This sheet makes up the rotor core of a three-coil motor. Thirty-three of them and one closing sheet form a pack 17 mm long, which must leave the press in one piece with its slots in line.

From the shaft's centre: the magnets' bore is 18.3 mm across. The shaft's knurl has 2.38 mm crests and must drive the pack at 80 mN m. The commutator has three keys, 0.94 mm wide, 1.2 long and reaching radius 2.14, one in line with each tooth; they set its timing to within about 1°. Each tooth takes 35 turns of 0.45 mm wire over 0.2 mm of insulation, wound by machine through the slot's mouth. At times one tooth carries a whole pole's flux, 0.1 mWb.

That makes 66,000,000 sheets a year.

At this quantity only a progressive die makes sense, so every feature is a punch. The sheet is 0.5 mm electrical steel, since 34 make the 17 mm.

The tooth's stem is 3.5 mm wide: 3.5 x 17 = 59.5 mm², or 1.7 T with the whole pole in it, about as much as this steel carries well. The rest of the slot is left for wire. The outside is 17.5 mm, for a 0.4 air gap. The shoes taper from 1.45 mm at the middle to about 1 at their tips, and leave mouths of 2 mm for the winder.

A half-sheared peg in each tooth, 0.25 high and 0.02 oversize, presses into the next sheet's pit. The die thus locks the pack and keeps its slots in line.

The 2.3 bore grips the knurl. Only the last three sheets at the commutator's end have keyways: the closing sheet and the two of these next to it. Their 1.5 mm takes the 1.2 mm keys, and the die switches the keyway punch in for them alone. The three keyways are 1 mm wide and reach radius 2.2 beneath the teeth, where the steel is deepest.

Even there, keyways in every sheet would take too much. Between keyway and slot only 1.29 mm of steel is left on each side: 2 x 1.29 x 17 = 44 mm², or 2.3 T with the whole pole in it, and this steel saturates at about 2 T. The other 31 sheets have 1.65 mm between bore and slot. The pack thus has 2 x (1.65 x 15.5 + 1.29 x 1.5) = 55 mm², or about 1.8 T over a short way, with the shaft's steel beside it to share the flux. The model below is one of those 31; with KEYED set to True, it is one of the two with keyways.

The part in CadQuery (millimetres):

```python
"""Lamination. Its three pegs press into the pits of the next sheet, so the pack leaves the die in one piece with its slots in line."""

import math
import cadquery as cq

SHAFT_D = 2.3
TEETH = 3
CORE_D = 17.5
SHEET_T = 0.5
HUB_D, STEM_W, MOUTH_W = 5.6, 3.5, 2
SHOE_R, SHOE_OFFSET, SLOT_CORNER_R = 8.7, 1.4, 0.25  # the underside of a tooth's shoe
LOCK_D, LOCK_H, LOCK_R, LOCK_GRIP = 1, 0.25, 7.2, 0.02  # a half-sheared peg in each tooth locks a sheet into the next
KEYWAY_W, KEYWAY_REACH, KEYWAY_R = 1, 2.2, 0.25  # in the bore, under each tooth: they clock the commutator
KEYED = False  # True for the two sheets next to the closing sheet; in all of them, keyways would choke the flux
SLOT_ANGLE = 180 / TEETH


def polar(r, angle):
    return r * math.cos(math.radians(angle)), r * math.sin(math.radians(angle))


def rotor_sector(gap):
    """The share of one tooth about x, less half a gap on each side."""
    apex = gap / 2 / math.sin(math.radians(SLOT_ANGLE))
    x, y = polar(2 * CORE_D, SLOT_ANGLE)
    return cq.Workplane("XY").polyline([(apex, 0), (apex + x, -y), (apex + x, y)]).close().extrude(SHEET_T)


def lamination_outline():
    """Three teeth, the first along x. Each shoe tapers toward its tips."""
    stem_length = (SHOE_R - SHOE_OFFSET + CORE_D / 2) / 2
    tooth = (
        cq.Workplane("XY")
        .circle(CORE_D / 2)
        .extrude(SHEET_T)
        .cut(cq.Workplane("XY").center(-SHOE_OFFSET, 0).circle(SHOE_R).extrude(SHEET_T))
        .union(cq.Workplane("XY").box(stem_length, STEM_W, SHEET_T, centered=(False, True, False)))
        .intersect(rotor_sector(MOUTH_W))
    )
    outline = cq.Workplane("XY").circle(HUB_D / 2).extrude(SHEET_T)
    for i in range(TEETH):
        outline = outline.union(tooth.rotate((0, 0, 0), (0, 0, 1), i * 360 / TEETH))
    return (
        outline.edges("|Z")
        .filter(lambda e: math.hypot(e.Center().x, e.Center().y) < CORE_D / 2 - SLOT_CORNER_R)
        .fillet(SLOT_CORNER_R)
    )


def keyways():
    length = KEYWAY_REACH - SHAFT_D / 3
    return (
        cq.Workplane("XY")
        .polarArray(KEYWAY_REACH - length / 2, 0, 360, TEETH)
        .rect(length, KEYWAY_W)
        .extrude(SHEET_T)
        .edges("|Z")
        .fillet(KEYWAY_R)
    )


def core_sheet():
    sheet = lamination_outline().cut(cq.Workplane("XY").circle(SHAFT_D / 2).extrude(SHEET_T))
    if KEYED:
        sheet = sheet.cut(keyways())
    return sheet


locks = cq.Workplane("XY").polarArray(LOCK_R, 0, 360, TEETH)
pegs = locks.circle((LOCK_D + LOCK_GRIP) / 2).extrude(SHEET_T + LOCK_H)
pits = (
    cq.Workplane("XY")
    .polarArray(LOCK_R, 0, 360, TEETH)
    .circle(LOCK_D / 2)
    .extrude(LOCK_H)
)

result = core_sheet().union(pegs).cut(pits)
```
